- Horizontal water arm between a leg's elbow and the union on the mixer body.
- Datum: the elbow's centre; distances run forward.
- Elbow: 22.1 mm socket with its floor at 12 mm, a 25.3 mm flat face at 18 mm and a 19 mm bore. The joint is permanent.
- Union: a G3/4 nut reaches back to 83.5 mm. A 24 x 13 mm flat washer seals on the arm's end at 92.4 mm.
- Must house a check valve cartridge, 15 mm across and 13 mm long, that can be replaced when the union is open. Water flows forward.
- Carries a 100 N pull along its axis and about 2 N·m of head weight.
- 1,000 kPa static, 75 °C; visible.
- Made 4,000 times a year.

All its forms are round about one axis, so it is turned from CW617N bar.

- **Rear:** a 22 mm spigot, 5.5 mm long, is brazed into the elbow. The 25 mm body forms the shoulder and covers all but the edge of the elbow's flat. The spigot's 1.5 mm wall is ample: 2,000 N·mm / 464 mm³ is about 4 MPa.
- **Front:** 9.5 mm of G3/4 thread, with a 3 mm relief behind it where the tool runs out.
- **Check valve:** a 15 mm pocket, 13 mm deep, opens at the front with a small lead for the cartridge's O-ring. A web with a 13 mm hole stops the cartridge at the back. The union's washer overlaps it in front, so it needs no clip and comes out once the nut is undone.

The arm is polished and chromed after brazing, with the thread masked.

CAD program (FreeCAD, mm):

```python
"""Arm."""

import FreeCAD as App
import Part
from FreeCAD import Vector

BODY_Y = -120
G34 = 26.441
G_RELIEF = 3
G34_RELIEF_D = 23.5
G_LEAD = 1.2
RING_LEAD = 0.4
WASHER_SET = 1.6
ELBOW_FLAT = 18
ELBOW_SEAT = 12
ARM_D = 25
ARM_SPIGOT, ARM_BORE, ARM_THREAD = 22, 19, 9.5
INLET_CHECK_D, INLET_CHECK_L, ARM_WEB_D, ARM_WEB = 15, 13, 13, 2  # seat of a DN15 check valve
NIPPLE_L = 7
REAR = 19
ARM_END = -BODY_Y - REAR - NIPPLE_L - WASHER_SET

root, seat = ARM_END - ARM_THREAD, ARM_END - INLET_CHECK_L
foot = ELBOW_SEAT + 0.5

# spigot, barrel, thread relief and thread
spigot = Part.makeCylinder(ARM_SPIGOT / 2, ELBOW_FLAT - foot, Vector(0, 0, foot))
barrel = Part.makeCylinder(ARM_D / 2, root - G_RELIEF - ELBOW_FLAT, Vector(0, 0, ELBOW_FLAT))
relief = Part.makeCylinder(G34_RELIEF_D / 2, G_RELIEF, Vector(0, 0, root - G_RELIEF))
thread = Part.makeCylinder(G34 / 2, ARM_THREAD - G_LEAD, Vector(0, 0, root))
lead = Part.makeCone(G34 / 2, G34 / 2 - G_LEAD, G_LEAD, Vector(0, 0, ARM_END - G_LEAD))
arm = spigot.multiFuse([barrel, relief, thread, lead]).removeSplitter()

# check valve seat from the top, main bore from below, with a web between them
arm = arm.cut(Part.makeCylinder(ARM_WEB_D / 2, ARM_END - foot, Vector(0, 0, foot)))
arm = arm.cut(Part.makeCylinder(INLET_CHECK_D / 2, INLET_CHECK_L, Vector(0, 0, seat)))
arm = arm.cut(Part.makeCylinder(ARM_BORE / 2, seat - ARM_WEB - foot, Vector(0, 0, foot)))

# lead-in for an O-ring
arm = arm.cut(
    Part.makeCone(
        INLET_CHECK_D / 2,
        INLET_CHECK_D / 2 + RING_LEAD,
        RING_LEAD,
        Vector(0, 0, ARM_END - RING_LEAD),
    )
)

result = arm.removeSplitter()
Part.show(result)
```
